- Elastic link of a buckle: it joins a pin on the lower shell of a splice box to the pin of an over-centre lever, and pulls the cover down.
- Datum: lower pin axis, link upright.
- Both pins: 4 mm across, grooved, parallel. They must not turn in the link; they turn in shell and lever, with 0.2 mm of play in all along the link.
- Upper pin 17.5 mm above the lower when shut.
- Along the pins, the link passes slots 15.6 wide at their narrowest, and the lever's window, 15.4 at its narrowest. Inward there is 7.3 mm of room from the pins' plane.
- Pull when shut: at least 100 N, also after years under load.
- Outdoors, −40 to +65 °C.
- 60,000 a year.

The link is also the spring, so it takes up moulding tolerances without adjustment. It is TPU of 95 Shore A, injection moulded along the pins' direction, so that the core forms the window and both pin holes without slides.

The free distance between the holes is 16.0 mm. Of the 1.5 mm to the shut position, 0.2 is play and 1.3 is stretch. Two legs, each 2 × 15 mm, carry the pull on 60 mm². I estimate 180 N when new, which is 3 MPa, and 110 N once the material has set. Both are to be tested, as the margin over 100 N is small.

The ends are rounded at 4 mm radius and swing freely in their slots. The pin holes are 3.4 mm at most, so the rubbery material grips the 4 mm grooved pins and they turn only in shell and lever.

The part in FreeCAD (millimetres):

```python
"""Buckle link. At its free length, which is shorter than the distance of its pins.
It lies on its side: Y runs up the link and Z along the pins. The origin is midway between the pin holes, on one side face; the lower hole is at y = -free / 2."""

import FreeCAD as App
import Part
from FreeCAD import Vector
from math import cos, radians, tan

DRAFT = 1
PIVOT_Z = 6.5
PIN_D = 4
PIN_BORE, PIN_GRIP = 4.2, 0.6  # the grooved pins are fast in the link, and turn in lever and shell
LEDGE_T = 2.5
CAM_R = 4
CAM_THROW = 4.5
PAST_CENTRE = 6
LEVER_Z = LEDGE_T + CAM_R + CAM_THROW * cos(radians(PAST_CENTRE))
LINK_L, LINK_W, LINK_R, LINK_WALL = PIVOT_Z + LEVER_Z, 15, 4, 2
LINK_STRETCH = 1.3  # about 180 N in TPU of 95 Shore A, and 110 once it has set

free = LINK_L - LINK_STRETCH - (PIN_BORE - PIN_D)
x, y = LINK_R - LINK_WALL, free / 2 - LINK_R
Z = Vector(0, 0, 1)

# the wedge narrows along its Y, which is then turned up to Z
inset = LINK_W * tan(radians(DRAFT))
window = Part.makeWedge(
    -x, 0, -y, inset - y, inset - x,
    x, LINK_W, y, y - inset, x - inset,
).rotated(Vector(0, 0, 0), Vector(1, 0, 0), 90)

# pin holes and outside have half the draft
inset = LINK_W * tan(radians(DRAFT / 2))
pin_r = (PIN_D - PIN_GRIP) / 2
pins = [
    Part.makeCone(pin_r, pin_r - inset, LINK_W, Vector(0, pin_y, 0), Z)
    for pin_y in (-free / 2, free / 2)
]

top_r = LINK_R - inset
profile = Part.makePolygon([
    Vector(-LINK_R, -free / 2, 0),
    Vector(LINK_R, -free / 2, 0),
    Vector(top_r, -free / 2, LINK_W),
    Vector(-top_r, -free / 2, LINK_W),
    Vector(-LINK_R, -free / 2, 0),
])
middle = Part.Face(profile).extrude(Vector(0, free, 0))
upper_end = Part.makeCone(LINK_R, top_r, LINK_W, Vector(0, free / 2, 0), Z, 180)
lower_end = upper_end.rotated(Vector(0, 0, 0), Z, 180)

link = middle.multiFuse([upper_end, lower_end]).removeSplitter()
link = link.cut([window] + pins)

result = link
Part.show(result)
```
